Film pulls the mast of a mobile wrapper sideways, with up to 150 N at 1.56 m above the mast's foot plate. A brace shall tie the mast's lower part to the outer ends of that plate.

Heights are from the plate's top, widths from the mast's middle.

- The plate is 8 mm steel and reaches 275 mm to each side.
- On the mast's front face sits a 5 mm steel lug, 130 mm wide, from 320 to 383 mm high. Two M10 bolt heads at 365 mm must stay free for a spanner.
- In front of the mast there is a slot of 27 mm between two covers, and the brace has to stand in it.
- Plate and lug are steel and can be welded to.

300 machines a year are built.

A single bent tube can stand on both ends of the plate and cross the mast on the way. I take steel tube of 20 x 2 mm, as it fits the 27 mm slot beside the lug, and bend it to an upturned U. The legs stand 430 mm apart and the crossbar's middle lies 335 mm high, so it meets the lug and stays below the bolt heads. Both bends have a 50 mm radius, 2.5 times the diameter, which the tube takes without folding.

Suppose the mast's own weld gave no help. The brace would then hold 150 N x 1.56 m / 0.335 m = 700 N. Each leg would see about 700 N x 335 mm / 4 = 59 N m, or 126 MPa on 464 mm³. S235 yields at 235 MPa.

The feet are cut square and welded to the plate, the crossbar to the lug.

The model, in build123d:

```python
"""Mast stay. The origin is the middle of one foot, on the plate's top. x points up, y across to the other foot and z to the mast, whose middle lies at y = STAY_X."""

import math
from build123d import *

HEAVY = 8
DECK = 262
TUBE_WALL = 2
MAST_Z = DECK + HEAVY
STAY_D, STAY_X, STAY_Z, STAY_R = 20, 215, 605, 50
STAY_PATH = [STAY_Z - MAST_Z - STAY_R, (90, STAY_R), 2 * (STAY_X - STAY_R), (90, STAY_R), STAY_Z - MAST_Z - STAY_R]


def tube_stations(moves):
    """The places along a tube that starts on +x and bends toward +y. moves are straight lengths and (angle, radius)."""
    places = [Location()]
    for move in moves:
        if isinstance(move, tuple):
            side = math.copysign(move[1], move[0])
            places += [places[-1] * Pos(0, side) * Rot(0, 0, move[0] * share) * Pos(0, -side) for share in (0.5, 1)]
        else:
            places.append(places[-1] * Pos(move, 0))
    return places


def tube_path(moves):
    points, edges = [p.position for p in tube_stations(moves)], []
    for move in moves:
        edges.append(Edge.make_three_point_arc(*points[:3]) if isinstance(move, tuple) else Edge.make_line(*points[:2]))
        points = points[2 if isinstance(move, tuple) else 1:]
    return Wire(edges)


def round_tube(d, wall):
    with BuildSketch(Plane.YZ) as sketch:
        Circle(d / 2)
        Circle(d / 2 - wall, mode=Mode.SUBTRACT)
    return sketch.sketch


with BuildPart() as stay:
    sweep(round_tube(STAY_D, TUBE_WALL), tube_path(STAY_PATH))

result = stay.part
```
